Design the lift-off body that carries a wafer stage's porous plate (301 mm across, 6 mm thick, on 0.2 mm of silicone) and feeds it vacuum at -75 kPa. From wafer face and turning axis, with angles anticlockwise as seen from the hub, it backs a 350 mm film frame 1 mm down, clears four 30 mm fingers at R191.5, 90° apart from 45°, and holds two 3 mm pins at R177 and ±27°; 39.5 mm down it meets three 90° cones, 7 mm across there, at R95.5 and 30°, 150° and 270°, a 5 mm index pin at R105.5 and 90°, and a 19.7 mm vacuum nose with O-ring, 10 mm long. At the cones' angles, 9 mm latch toes reach in to R99.5, 20 to 24 mm down, and draw it on with 47 N each through M8 ball plungers at R104; it is wiped with isopropanol, may wobble 10 µm and weigh 6.5 kg; 60 a year.

The body must be light, hold vacuum and return to the same place after each lift-off. It is turned from 6061 aluminium, milled and hard anodised; at about 3.1 kg it fits the allowance, while steel would weigh 9 kg. A 302 mm recess 5.2 mm deep leaves the plate 1 mm proud on its silicone. In its floor, six ring grooves and two crossing channels, 4 mm wide, spread the vacuum from a 5 mm centre hole; the 20 mm lands between rings support the plate. The 380 mm rim reaches 15 mm under the frame, and notches of 18 mm radius leave each finger 3 mm. Pockets with a 3 mm floor and a hollow hub take out weight. Three radial 90° vees seat the hub, because a 10 µm speck under one side of a flat 220 mm seat would tilt the wafer 14 µm. The 20 mm bore leaves the nose 0.3 mm of play, so it only leads.

The model, in FreeCAD:

```python
"""Chuck body, about the turning axis. z = 0 is the rim's face, 1 mm down from the wafer face, and z runs on down to the hub's end;
angles run anticlockwise as seen from the hub."""

import math

import FreeCAD as App
import Part
from FreeCAD import Vector

FIT = 0.03
LEAD_IN = 0.5
POROUS_D = 301
POROUS_PROUD = 1
POROUS_GAP = 0.5
FLANGE_D, FLANGE_T, STEP_D = 380, 11, 312
RIM, RIB, POCKET_FLOOR, POCKET_R = 6, 7, 3, 4.5
NOTCH_R, NOTCH_AT, NOTCH_BLEND = 18, 191.5, 7
FACE_PIN_D = 3
FACE_PIN_AT = 177
FACE_PIN_ANGLE = 27
FACE_PIN_BOSS = 11
HUB_D, HUB_H, HUB_BLEND = 220, 38.5, 6
RECESS_W, RECESS_H, RECESS_Z, RECESS_AT = 24, 12, 20, 99.5
MARK_D, MARK_AT = 3, 191.3
INDEX_D = 5
INDEX_DEEP = 8
INDEX_PLAY = 0.4
POROUS_T, HOLLOW_D, HOLLOW_FLOOR, BOSS_D = 6, 170, 15, 40
BED = 0.2  # soft silicone with spacer beads, on the lands, lets plate and body grow apart with little bow
GROOVES, CHANNELS, GROOVE_W, GROOVE_DEEP = range(20, 141, 24), (45, 135), 4, 1.5
PILOT_D = 20
PILOT_DEEP = 12
PILOT_LEAD = 2
PASSAGE_D = 5
VEE_W, VEE_RUN, VEE_ROOT, VEE_DEEP = 7, 1, 2.5, 4.5  # three radial 90 degree vees seat the hub without play
PLUNGER_AT = 104
PLUNGER_D = 8
THIRDS = (30, 150, 270)
BUTTON_AT = 95.5
POROUS_SEAT = POROUS_T - POROUS_PROUD + BED
ORIGIN = Vector(0, 0, 0)
Z = Vector(0, 0, 1)


def polar(radius, angles):
    return [(radius * math.cos(math.radians(a)), radius * math.sin(math.radians(a))) for a in angles]


FACE_PINS = polar(FACE_PIN_AT, (-FACE_PIN_ANGLE, FACE_PIN_ANGLE))
PLUNGERS = polar(PLUNGER_AT, THIRDS)


def at(places, z):
    return [Vector(x, y, z) for x, y in places]


def around(shape, angles):
    return [shape.rotated(ORIGIN, Z, a) for a in angles]


def arc(centre, start, end):
    """Three points of the shorter arc from start to end."""
    middle = (start + end) * 0.5 - centre
    radius = (start - centre).Length
    return [start, centre + middle * (radius / middle.Length), end]


def turned(feature, angle):
    spin = App.Rotation(Z, angle)
    return [[spin.multVec(p) for p in points] for points in feature]


def prism(features, height):
    """Solid on an outline of features, joined by arcs about the axis."""
    outline = []
    for feature, following in zip(features, features[1:] + features[:1]):
        outline += feature
        outline.append(arc(ORIGIN, feature[-1][-1], following[0][0]))
    edges = [(Part.Arc(*p) if len(p) == 3 else Part.LineSegment(*p)).toShape() for p in outline]
    return Part.Face(Part.Wire(edges)).extrude(Vector(0, 0, height))


def notch(rim, radius, blend):
    """Notch in a rim on the x axis, with blended corners."""
    centre = Vector(NOTCH_AT, 0, 0)
    x = ((rim - blend) ** 2 + NOTCH_AT ** 2 - (radius + blend) ** 2) / (2 * NOTCH_AT)
    y = math.sqrt((rim - blend) ** 2 - x ** 2)
    low, high = Vector(x, -y, 0), Vector(x, y, 0)
    start = centre + (low - centre) * (radius / (radius + blend))
    end = centre + (high - centre) * (radius / (radius + blend))
    out = rim / (rim - blend)
    return [arc(low, low * out, start), arc(centre, start, end), arc(high, end, high * out)]


def pin_boss(rim):
    """Boss of a face pin on the x axis, reaching in from the rim of a pocket."""
    r = FACE_PIN_BOSS / 2
    y = r + POCKET_R
    x = math.sqrt((rim - POCKET_R) ** 2 - y ** 2)
    low, high = Vector(x, -y, 0), Vector(x, y, 0)
    out = rim / (rim - POCKET_R)
    start, end = Vector(FACE_PIN_AT, -r, 0), Vector(FACE_PIN_AT, r, 0)
    return [
        arc(low, low * out, Vector(x, -r, 0)),
        [Vector(x, -r, 0), start],
        [start, Vector(FACE_PIN_AT - r, 0, 0), end],
        [end, Vector(x, r, 0)],
        arc(high, Vector(x, r, 0), high * out),
    ]


def rib_side(rim):
    """Side of a pocket along the rib on the x axis, from the step out to the rim."""
    step = STEP_D / 2
    y = RIB / 2 + POCKET_R
    inner = Vector(math.sqrt((step + POCKET_R) ** 2 - y ** 2), y, 0)
    outer = Vector(math.sqrt((rim - POCKET_R) ** 2 - y ** 2), y, 0)
    start, end = Vector(inner.x, RIB / 2, 0), Vector(outer.x, RIB / 2, 0)
    return [
        arc(inner, inner * (step / (step + POCKET_R)), start),
        [start, end],
        arc(outer, end, outer * (rim / (rim - POCKET_R))),
    ]


def flange_outline():
    corner = notch(FLANGE_D / 2, NOTCH_R, NOTCH_BLEND)
    return prism([turned(corner, a) for a in (45, 135, 225, 315)], FLANGE_T)


def flange_pockets():
    rim = FLANGE_D / 2 - RIM
    side = rib_side(rim)
    other_side = [[Vector(p.y, p.x, 0) for p in reversed(points)] for points in reversed(side)]
    corner = turned(notch(rim, NOTCH_R + RIM, POCKET_R), 45)
    boss = turned(pin_boss(rim), FACE_PIN_ANGLE)
    plain = prism([side, corner, other_side], FLANGE_T)
    with_boss = prism([side, boss, corner, other_side], FLANGE_T)
    pockets = [with_boss, with_boss.mirror(ORIGIN, Vector(0, 1, 0))] + around(plain, (90, 180))
    return [p.translated(Vector(0, 0, POCKET_FLOOR)) for p in pockets]


def slot(length, width, height):
    """Slot along x, centred on the origin, with its length between the centres of its ends."""
    x, r = length / 2, width / 2
    a, b, c, d = Vector(-x, -r, 0), Vector(x, -r, 0), Vector(x, r, 0), Vector(-x, r, 0)
    wire = Part.Wire([
        Part.LineSegment(a, b).toShape(),
        Part.Arc(b, Vector(x + r, 0, 0), c).toShape(),
        Part.LineSegment(c, d).toShape(),
        Part.Arc(d, Vector(-x - r, 0, 0), a).toShape(),
    ])
    return Part.Face(wire).extrude(Vector(0, 0, height))


def index_slot():
    along_y = slot(2 * INDEX_DEEP, INDEX_D + INDEX_PLAY, INDEX_DEEP).rotated(ORIGIN, Z, 90)
    return along_y.translated(Vector(0, HUB_D / 2, HUB_H - INDEX_DEEP))


def vee():
    r, x = VEE_W / 2, VEE_RUN / 2
    profile = Part.makePolygon([Vector(-x, -r, 0), Vector(-x, 0, -r), Vector(-x, r, 0), Vector(-x, -r, 0)])
    groove = Part.Face(profile).extrude(Vector(VEE_RUN, 0, 0))
    half_cone = Part.makeCone(0, r, r, Vector(0, 0, -r), Z, 180)
    ends = [
        half_cone.rotated(ORIGIN, Z, -90).translated(Vector(x, 0, 0)),
        half_cone.rotated(ORIGIN, Z, 90).translated(Vector(-x, 0, 0)),
    ]
    root = Part.makeCylinder(VEE_ROOT / 2, VEE_DEEP, Vector(0, 0, -VEE_DEEP))
    return groove.multiFuse(ends + [root]).removeSplitter()


body = flange_outline().fuse(Part.makeCylinder(HUB_D / 2, HUB_H)).removeSplitter()
root = [
    e for e in body.Edges
    if isinstance(e.Curve, Part.Circle)
    and abs(e.Curve.Radius - HUB_D / 2) < 1e-4
    and abs(e.CenterOfMass.z - FLANGE_T) < 1e-4
]
body = body.makeFillet(HUB_BLEND, root)
body = body.makeChamfer(LEAD_IN, [e for e in body.Edges if e.CenterOfMass.z > HUB_H - 0.01])
body = body.cut(flange_pockets())
hollow = Part.makeCylinder(HOLLOW_D / 2, HUB_H, Vector(0, 0, HOLLOW_FLOOR))
body = body.cut(hollow.cut(Part.makeCylinder(BOSS_D / 2, HUB_H, Vector(0, 0, HOLLOW_FLOOR))))

# Seat of the porous plate, and the vacuum grooves behind it
body = body.cut(Part.makeCylinder(POROUS_D / 2 + POROUS_GAP, POROUS_SEAT))
seat = Vector(0, 0, POROUS_SEAT)
grooves = []
for r in GROOVES:
    outer = Part.makeCylinder(r + GROOVE_W / 2, GROOVE_DEEP, seat)
    grooves.append(outer.cut(Part.makeCylinder(r - GROOVE_W / 2, GROOVE_DEEP, seat)))
channel = slot(2 * GROOVES[-1] - GROOVE_W / 2, GROOVE_W, GROOVE_DEEP).translated(seat)
grooves += around(channel, CHANNELS)
body = body.cut(grooves[0].multiFuse(grooves[1:]).removeSplitter()).removeSplitter()

body = body.cut(Part.makeCylinder(PILOT_D / 2, PILOT_DEEP, Vector(0, 0, HUB_H - PILOT_DEEP)))
body = body.cut(
    Part.makeCone(PILOT_D / 2, PILOT_D / 2 + PILOT_LEAD / 2, PILOT_LEAD, Vector(0, 0, HUB_H - PILOT_LEAD))
)
body = body.cut(Part.makeCylinder(PASSAGE_D / 2, HUB_H))
body = body.cut([Part.makeCylinder((FACE_PIN_D + FIT) / 2, HUB_H, p) for p in at(FACE_PINS, 0)])
body = body.cut(index_slot())
body = body.cut(around(vee().translated(Vector(BUTTON_AT, 0, HUB_H)), THIRDS))

# A recess and a plunger for each latch, and a mark on the rim in line with it
recess = slot(RECESS_W - RECESS_H, RECESS_H, RECESS_W)
recess.Placement = App.Placement(Vector(RECESS_AT, 0, RECESS_Z), App.Rotation(Vector(1, 1, 1), 120))
body = body.cut(around(recess, THIRDS))
body = body.cut([Part.makeCylinder(PLUNGER_D / 2, HUB_H - RECESS_Z, p) for p in at(PLUNGERS, RECESS_Z)])
body = body.cut(around(Part.makeCylinder(MARK_D / 2, HUB_H, Vector(MARK_AT, 0, 0)), THIRDS))

result = body.removeSplitter()
Part.show(result)
```
